Design the wheel that turns an indexer's spindle: 60:1, 81 Nm peak, 50 rpm, running in gear oil. We make 1,200 heads a year.

Its mate is a nitrided steel worm: single start, right-hand, module 1.25, 14.5° pressure angle, 20 mm pitch diameter, 22.5 mm outside. The shafts cross at 90°, 47.57 mm apart.

Take the rear end of the wheel's place on the spindle as datum. The worm's axis passes 6 mm ahead of it. At 21 mm the wheel meets a 2 mm ring on the spindle and also runs against the iron body, a flat face with a 59.1 mm hole; end thrust there is 0.36 kN. The spindle's seat is 52 mm, with a 16 x 7 x 20 mm key whose top lies 28.3 mm from the axis. The chamber round it all is 80 mm across.

Our hobber can't sink a hob radially; a five-axis mill is available.

With a tooth force of 81,000 / 37.6 = 2.15 kN on module 1.25, contact decides the tooth form. A straight-cut wheel would touch the worm at points. I throat it, so the teeth bear along lines. The hobber can't cut that, so the five-axis mill cuts the flanks a sunk hob would leave, on a turned and broached blank.

The worm slides at up to π x 20 mm x 50/s = 3.1 m/s, so the wheel is aluminium bronze against the nitrided steel. The same bronze makes the hub's end a thrust face: between 59.1 and 70 mm diameter it carries 0.36 kN at about 0.35 MPa.

The toothed rim is 12 mm wide, centred on the worm, and 79 mm across, 0.5 mm clear of the chamber all round. The hub carries on to 21 mm, so the key bears over its full 20 mm. Rounded tooth roots leave 6 mm of rim over the keyway's corners.

The part in CadQuery (millimetres):

```python
"""Worm gear. A throated wheel with round roots: its flanks are those of a sunk hob, and bear on the worm along lines."""

import cadquery as cq
from math import asin, cos, degrees, hypot, pi, radians, sin, sqrt, tan

CHAMBER_S = 91
SEAT_D = 52
END_PLAY = 0.01
HUB_S = CHAMBER_S - END_PLAY
KEY_SIZE = (20, 16, 7)
KEY_FLOOR = 21.3
MODULE, TEETH, PRESSURE_ANGLE, BACKLASH = 1.25, 60, 14.5, 0.03
WORM_S = 76
WORM_PD = 20
GEAR_W = 12
GEAR_D = 79
GEAR_HUB_D = 70
HELIX = degrees(asin(MODULE / WORM_PD))
GEAR_PD = MODULE * TEETH / cos(radians(HELIX))
LEAD, CENTRES = pi * GEAR_PD / TEETH, (GEAR_PD + WORM_PD) / 2
GEAR_S = WORM_S - GEAR_W / 2
WORM_D, WORM_ROOT, HOB_R = WORM_PD + 2 * MODULE, WORM_PD - 2.5 * MODULE, WORM_PD / 2 + 1.4 * MODULE
KEYWAY_R = KEY_FLOOR + KEY_SIZE[2] + 0.2


def hob_flank(reach, z, side):
    """The hob's flank in the wheel's plane z, at a reach from its axis: the place along that axis, and the slope."""
    radius, slope, pitch = hypot(reach, z), tan(radians(PRESSURE_ANGLE)), LEAD / 2 / pi
    along = side * (LEAD / 4 + BACKLASH / 2 - (radius - WORM_PD / 2) * slope) + pitch * asin(z / radius)
    return along, side * slope * reach / radius + pitch * z / radius ** 2


def wheel_flank(reach, z, side):
    """The point of the wheel's tooth that this point of the hob generates."""
    along, slope = hob_flank(reach, z, side)
    touch = (reach - WORM_PD / 2) / slope
    x, turn = CENTRES - reach, (along - touch) / (GEAR_PD / 2)
    return x * cos(turn) - touch * sin(turn), x * sin(turn) + touch * cos(turn)


def gear_blank():
    length = HUB_S - GEAR_S
    bore_r, hub_r = SEAT_D / 2, GEAR_HUB_D / 2
    return (
        cq.Workplane("XZ")
        .polyline([
            (bore_r + 0.5, 0), (GEAR_D / 2, 0), (GEAR_D / 2, GEAR_W), (hub_r, GEAR_W),
            (hub_r, length - 0.3), (hub_r - 0.3, length),
            (bore_r + 0.5, length), (bore_r, length - 0.5), (bore_r, 0.5),
        ])
        .close()
        .revolve(360, (0, 0, 0), (0, 1, 0))
        .cut(cq.Solid.makeTorus(CENTRES, WORM_PD / 2 - MODULE, cq.Vector(0, 0, GEAR_W / 2), cq.Vector(0, 0, 1)))
    )


top = WORM_ROOT / 2
sections = []
for z in (k * (GEAR_W + 0.4) / 4 for k in range(-2, 3)):
    tip, root = (sqrt(radius ** 2 - z ** 2) for radius in (WORM_D / 2, HOB_R))
    left, right = ([wheel_flank(reach, z, side) for reach in (tip, (tip + top) / 2, top)] for side in (1, -1))
    sections.append(
        cq.Workplane("XY", origin=(0, 0, GEAR_W / 2 + z))
        .moveTo(*left[0])
        .threePointArc((CENTRES - root, hob_flank(root, z, 0)[0]), right[0])
        .threePointArc(right[1], right[2])
        .lineTo(*left[2])
        .threePointArc(left[1], left[0])
        .close()
        .val()
    )
gap = cq.Solid.makeLoft(sections)
gaps = cq.Workplane("XY").polarArray(0, 0, 360, TEETH).eachpoint(lambda place: gap.moved(place))

keyway = cq.Workplane("XY").box(KEYWAY_R, KEY_SIZE[1], HUB_S - GEAR_S, centered=(False, True, False))

result = gear_blank().cut(keyway).cut(gaps)
```
